A valve actuator has a cylinder injection moulded in glass-filled PPS. A customer's pilot unit screws on to it with steel G1/4 fittings, which would soon wear out threads in the plastic. This part gives each of the two air ports a lasting thread.

- Thread: G1/4 (ISO 228), 13.16 mm across.
- Each port lies in a round plastic boss, 21 mm across, that points straight out from the cylinder.
- The port's face is 44 mm from the cylinder's axis and 0.2 mm proud of the boss. The fitting's shoulder must bear on this face, not on the plastic.
- The cylinder's bore has a 25 mm radius. Plastic must remain between it and the part.
- Air passes on through a 2 mm hole, which lies up to 4.5 mm off the port's axis.
- Air at up to 10 bar; fittings are tightened and undone with a spanner.
- The actuator may reach 140 °C. One port is open to the room's air.
- 10,000 a year, two for each valve.

The fitting tries to turn the insert in the plastic, and the air tries to push it out. The insert is therefore moulded into the boss, with a knurl on its 16 mm outside against turning.

Against pulling, the outside drops to 15.2 mm in two places: the first 2 mm behind the face, and a groove from 7 to 10 mm. Plastic fills both. At 10 bar the air pulls with π/4 × 13.16² × 1.0 = 136 N. The two shoulders offer 39 mm², so the plastic there sees about 3.5 MPa.

A tightened fitting clamps against the steel face, so its pull stays within the steel.

The insert is 15 mm long and threaded right through. That gives 11 turns of thread and leaves about 4 mm of plastic before the cylinder's bore. Its inner end is open, so the air hole can lie off the axis.

It is turned from 303 bar, a stainless steel that cuts freely and does not rust in room air.

CAD program (build123d, mm):

```python
"""Port insert. The origin is the middle of the port's face; Z runs inward, towards the cylinder's axis."""

from build123d import *

BOSS_D = 21
PORT_THREAD = 13.16
INSERT_FACE = 15.2
INSERT_D = 16
INSERT_L = 15
INSERT_NECK = 2
INSERT_GROOVE = (7, 10)


def make_ring(bore, d, h):
    with BuildPart() as ring:
        with BuildSketch():
            Circle(d / 2)
            Circle(bore / 2, mode=Mode.SUBTRACT)
        extrude(amount=h)
    return ring.part


with BuildPart() as insert:
    add(make_ring(PORT_THREAD, INSERT_D, INSERT_L))  # its knurl is drawn plain
    for start, end in ((0, INSERT_NECK), INSERT_GROOVE):
        with Locations((0, 0, start)):
            add(make_ring(INSERT_FACE, BOSS_D, end - start), mode=Mode.SUBTRACT)

result = insert.part
```
